- Job: carry the magnet by which a fixed sensor reads a rover's steering angle.
- Datum: the top end of the steel steering post, on its axis.
- Post: 20 mm across, with a central bore of 6.1 mm, 9 mm deep.
- Magnet: a disc of 6 × 3 mm, on the axis and facing up.
- Sensor: its face is 10 mm above the datum. It reads well at a gap of 1.5 to 2.5 mm.
- The magnet needs at least 4 mm of non-magnetic material between it and the post, or the steel shorts its field.
- Room: a cap with a 38 mm bore surrounds it.
- Motion: turns ±35° with the post, slowly and with no load but vibration. Dry under the cap.
- Number: 2 a year.

The steel post decides the material: the holder must be non-magnetic, so I turn it from 6061 aluminium.

A head 8 mm high puts the magnet's face 2 mm from the sensor, in the middle of its range. The pocket is 3 mm deep, so the magnet lies flush and 5 mm of aluminium separates it from the steel.

The pocket is 6.1 mm wide, which leaves 0.05 mm all round for glue. The stem is 6 mm across and 8 mm long. It has the same glue gap in the post's bore and stops 1 mm above the bottom, so the head always seats on the post's end.

The head is 14 mm across. That leaves nearly 4 mm of wall round the magnet and a broad shoulder to hold it square.

The model, in build123d:

```python
"""Magnet holder. Keeps the magnet clear of the post's steel, which would short its field."""

from build123d import *

def steps(start, *rows, edge=0.5, bore=False):
    """A turned line as (radius, z) points. Each row is a diameter, the z where it ends, and its own chamfer if it has one; proud corners get the chamfer."""
    inward, points = (1 if bore else -1), []
    for k, (d, end, *own) in enumerate(rows):
        size = own[0] if own else edge
        first, last = (d and (not 0 <= j < len(rows) or inward * (rows[j][0] - d) / 2 > size) for j in (k - 1, k + 1))
        points += [(d / 2 + inward * size, start), (d / 2, start + size)] if first else [(d / 2, start)]
        points += [(d / 2, end - size), (d / 2 + inward * size, end)] if last else [(d / 2, end)]
        start = end
    return points


def outline(points, plane=Plane.XY):
    with BuildSketch(plane) as sketch:
        Polygon(*points, align=None)
    return sketch.sketch


def section(outside, inside=None):
    """Half the section of a turned piece, to revolve about z."""
    return outline([*outside, *(inside[::-1] if inside else [(0, outside[-1][1]), (0, outside[0][1])])], Plane.XZ)


MAGNET = (6, 3)
HOLDER = (14, 8)
HOLDER_STEM = (6, 8)
HOLDER_LINE = steps(-HOLDER_STEM[1], (HOLDER_STEM[0], 0), HOLDER, edge=0.3)

with BuildPart() as holder:
    revolve(section(HOLDER_LINE), Axis.Z)
    with Locations((0, 0, HOLDER[1])):
        Hole(MAGNET[0] / 2 + 0.05, MAGNET[1])

result = holder.part
```
